Each cabinet door of a grinding machine hangs on two hinges with loose pins, so that it can be lifted away. This part is the door's half of a hinge.
- Datum: the pin's axis, which is vertical.
- The door's inner face lies 9 mm from the axis. Its folded rim stands 9 mm beyond the axis, toward the frame, with a 2 mm radius in the corner.
- The frame's hinge arm, 8 mm thick, lies directly below and carries the door's weight.
- Pin: 5.95 mm in diameter with a 10 mm head on top, dropped in by hand. Between head and clip it has 13.5 mm for both halves.
- Load: pushing the open door against its stop puts 543 N on a stay near the top. The upper pin then takes about 543 × 536 / 480 = 606 N.
- 1080 a year, welded to sheet steel.

The pin leaves 13.5 − 8 = 5.5 mm for this half of the hinge, so the lug is cut from 5 mm plate and keeps 0.5 mm of free height. It lies flat on the arm, and the door's weight goes straight down through it.

Round the pin the lug has a 7 mm radius, which supports the 10 mm head. From the door's face to its rounded edge it is 16 mm wide, so (16 − 6) × 5 = 50 mm² remain beside the hole, and 606 N gives 12 MPa there.

Its foot runs 37 mm along the door's inner face, from 30 mm on the door's side of the axis to 7 mm beyond it. The long foot spreads the pull over the thin sheet. The short end stays 2 mm clear of the rim and so misses the radius in the corner.

A laser-cut hole is slightly tapered, so it is reamed to 6 mm; the pin then drops in with 0.05 mm of play. S235 welds well to the door and is coated with it. The hole must be plugged for the coating: a coat of only 0.06 mm on its wall would narrow it to 6 − 2 × 0.06 = 5.88 mm, and the 5.95 mm pin would no longer go in.

The part in build123d (millimetres):

```python
"""Door lug."""

from build123d import *

SKIN = 2  # painted sheet; every bend's inner radius is one thickness
PIVOT_Y = 11
PIVOT_D = 6
LUG_T = 5
LUG_R = 7
CUT = Mode.SUBTRACT
WAY = {"X": Vector(1, 0, 0), "Y": Vector(0, 1, 0), "Z": Vector(0, 0, 1)}
ORIGIN = [(0, 0)]


def point(axis, level, place):
    u, v = place
    return Vector({"X": (level, u, v), "Y": (u, level, v), "Z": (u, v, level)}[axis])


def across(axis, level):
    """The sketch plane across an axis."""
    return {"X": Plane.YZ.offset(level), "Y": Plane.XZ.offset(-level), "Z": Plane.XY.offset(level)}[axis]


def prism(sketch, axis, span, mode=Mode.ADD):
    """Extrudes a sketch between two levels of an axis."""
    extrude(across(axis, min(span)) * sketch, amount=max(span) - min(span), dir=WAY[axis], mode=mode)


def outline(corners, radius=0):
    with BuildSketch(mode=Mode.PRIVATE) as sketch:
        with BuildLine():
            Polyline(*corners, close=True)
        make_face()
        if radius:
            fillet(sketch.vertices(), radius)
    return sketch.sketch


def boss(d, axis, span, places=ORIGIN, mode=Mode.ADD):
    with Locations(*[Plane(point(axis, sum(span) / 2, p), z_dir=WAY[axis]).location for p in places]):
        Cylinder(d / 2, abs(span[1] - span[0]), mode=mode)


def drill(d, axis, span, places=ORIGIN):
    boss(d, axis, span, places, CUT)


with BuildPart() as lug:
    prism(outline([(-30, SKIN - PIVOT_Y), (LUG_R, SKIN - PIVOT_Y), (LUG_R, 0), (0, LUG_R), (-18, LUG_R), (-30, -4)]), "Z", (0, LUG_T))
    boss(2 * LUG_R, "Z", (0, LUG_T))
    drill(PIVOT_D, "Z", (0, LUG_T))

result = lug.part
```
